Six half-round baskets of tissue cassettes turn together in a round tank. They stand on this part, and the whole stack is also lifted out on it.

Take the axis and the baskets' underside as datum. The baskets are 206 mm across in pairs, with 16 mm drain holes in their floors. The hub offers a 24 mm journal with a 28 mm shoulder below it, 3 mm under the datum. Four 8 mm posts at (±20, ±21) mm keep the baskets in line and must stand square. The tank is 213 mm inside, and a strainer lies 6 mm below the datum.

The stack weighs about 3.5 kg wet. It turns at 24 rpm, driven with 1.8 N·m, or 3.6 N·m at a stall. Liquid has to pass freely up and down as the tank fills and drains. It works in formalin, alcohol, xylene and wax at 62 °C. Hub and posts are 316 stainless and will be fixed for good. We make 500 machines a year.

Flat, full of holes and welded to 316 parts: the natural answer is a laser-cut disc of 316 sheet, passivated. It needs no tooling and no bends.

The disc is 202 mm across, so it reaches almost to the baskets' rim and still clears the tank by 5.5 mm all round. At 3 mm thick it leaves 3 mm over the strainer.

For the liquid there are two rings of round holes: ten of 26 mm at radius 57 mm, and eighteen of 20 mm at radius 86 mm. Together they open 10,960 mm², about a third of the disc. The narrowest metal is the 5 mm rim outside the outer ring.

The middle stays solid round the hub and the posts, where the drive torque and the lifting force come in. The 24.2 mm centre hole drops over the journal onto its shoulder. The post holes are 8.2 mm, so the posts are in their places before they are welded. The holes alone don't hold them square: 0.2 mm of play in 3 mm of sheet lets a post lean by about 6 mm in 100 mm. A jig must hold all four upright while they are welded, from below, so that no bead lifts the baskets.

The model, in CadQuery:

```python
"""Carrier disc. Its underside lies on z = 0; the baskets' underside, the datum, is at z = 3."""

import cadquery as cq

SIDES = (-1, 1)
HUB_D = 26
CARRIER_T = 3
BASKET_R = 103
POSTS = [(a * 20, b * 21) for a in SIDES for b in SIDES]
POST_D = 8
t = CARRIER_T
centre = HUB_D - 1.8
post = POST_D + 0.2
rings = ((57, 10, 26), (86, 18, 20))

disc = (
    cq.Workplane("XY")
    .circle(BASKET_R - 2)
    .circle(centre / 2)
    .pushPoints(POSTS)
    .circle(post / 2)
)
for r, count, d in rings:
    disc = disc.polarArray(r, 0, 360, count).circle(d / 2)

result = disc.extrude(t)
```
